A small grooved roller presses on the crank of a file's ring mechanism, and this part carries it on the lever. The lever is 1.6 mm thick there, with a 3.1 mm hole. The roller is 4.4 mm long with a 4.2 mm bore. Shut, it stands 0.5 mm from the lever's face and is loaded with 85 N across its middle; as the crank swings, it must be free to move up to 2.7 mm further out. Behind the lever, 0.05 mm away, is a 1 mm steel plate with a curved slot 5 mm wide. The part's end runs in that slot and stops the lever at the slot's end, under 165 N. Dry office use, 10,000 cycles, 2,000,000 a year.

A cold-headed shoulder rivet in C10C steel does both jobs, since one end can be the axle and the other the stop. The steel is soft enough to stake, and is nickel plated.

The shoulder is 4 mm across, 0.2 mm less than the bore, and 7.9 mm long. That is the roller's 4.4 mm plus 3.5 mm of float, which covers the 0.5 and 2.7 mm asked for. A 6.5 mm head keeps the roller on.

The 3 mm tail passes through the lever and is the weakest section: 85 N x 2.7 mm / 2.65 mm3 = 87 MPa. Behind the lever it is staked to 4.6 mm across and 1.1 mm thick. This leaves 0.4 mm of play in the slot. The end is rounded by 0.4 mm, so its straight side bears on 0.65 mm of the plate's thickness. The stop's 165 N shears the tail at only 23 MPa.

The model, in OpenSCAD:

```openscad
// Roller pin.

$fn = 96;

WIRE = 4;
FLAT_T = 0.4 * WIRE;
ROLLER_L = 4.4;
ROLLER_FLOAT = 3.5;  // the roller slides along its pin with the swinging crank
PIN_D = 4;
PIN_TAIL = 3;
PIN_HEAD = 6.5;
PIN_K = 1.2;
PIN_SET = 4.6;
PIN_SET_K = 1.1;
head = PIN_HEAD;
shoulder = ROLLER_L + ROLLER_FLOAT;
grip = FLAT_T;
fillet_r = PIN_K / 3;

// Quarter circle around c, counterclockwise from angle start
function quarter(c, r, start) =
    let (n = $fn / 4)
    [for (i = [0 : n]) c + r * [cos(start + 90 * i / n), sin(start + 90 * i / n)]];

rotate_extrude()
    polygon(concat(
        [[0, -grip - PIN_SET_K]],
        quarter([PIN_SET / 2 - fillet_r, -grip - PIN_SET_K + fillet_r], fillet_r, -90),
        [
            [PIN_SET / 2, -grip],
            [PIN_TAIL / 2, -grip],
            [PIN_TAIL / 2, 0],
            [PIN_D / 2, 0],
            [PIN_D / 2, shoulder],
            [head / 2, shoulder]
        ],
        quarter([head / 2 - fillet_r, shoulder + PIN_K - fillet_r], fillet_r, 0),
        [[0, shoulder + PIN_K]]
    ));
```
